The inner half of a servo motor's stator is a 50 mm stack of one hundred sheets that carries twelve coils round the rotor, which takes 300,000 sheets a year. The coils come ready wound on bobbins with an opening at least 4.05 mm wide, pushed on from outside, each lying between 19.6 and 28.25 mm from the axis. A yoke ring is then pressed over the stack, with twelve seats at 30° spacing, 4.04 mm wide and with floors at 28.775 mm; inside turns a rotor 37.2 mm across, whose field alternates at 125 Hz.

Because the coils go on from outside, the teeth must stand free at their outer ends and hold together at the inner ones. So the sheet is a star: twelve parallel teeth 4 mm wide, joined at their tips by bridges about 0.5 mm thick. The bridges let some flux leak from tooth to tooth, but they saturate early, and thinner ones would be hard to stamp in 0.5 mm sheet.

The tips widen to 6.8 mm, to gather flux and to stop the bobbins at 19.6 mm. The bore is 38 mm, a running gap of 0.4 mm to the rotor. The outer ends lie at 28.8 mm, 0.025 mm tight in the yoke's seats, so the magnetic path has no air gap there.

Electrical steel of 0.5 mm keeps eddy losses low at 125 Hz. A progressive die cuts it, and its varnish bonds the stack.

CAD program (build123d, mm):

```python
"""Tooth lamination."""

from math import cos, radians, sin, sqrt
from build123d import *

TEETH = 12
SHEET = 0.5
STATOR_BORE_R, TOOTH_HALF, TIP_HALF, TIP_R, SLOT_R, TIP_BRIDGE, TOOTH_SEAT = 19, 2, 3.4, 19.6, 28.3, 0.5, 0.5
TOOTH_ANGLES = [(k + 0.5) * 360 / TEETH for k in range(TEETH)]


def turned(x, y, degrees):
    a = radians(degrees)
    return x * cos(a) - y * sin(a), x * sin(a) + y * cos(a)


def star_corners():
    """Twelve teeth, whose tips are joined by thin bridges."""
    bridge_x = sqrt((STATOR_BORE_R + TIP_BRIDGE) ** 2 - TIP_HALF ** 2) + 0.05
    side = [(SLOT_R + TOOTH_SEAT, TOOTH_HALF), (TIP_R, TOOTH_HALF), (TIP_R, TIP_HALF), (bridge_x, TIP_HALF)]
    tooth = [(x, -y) for x, y in reversed(side)] + side
    return [turned(x, y, a) for a in TOOTH_ANGLES for x, y in tooth]


with BuildPart() as lamination:
    with BuildSketch():
        Polygon(*star_corners(), align=None)
        Circle(STATOR_BORE_R, mode=Mode.SUBTRACT)
    extrude(amount=SHEET)

result = lamination.part
```
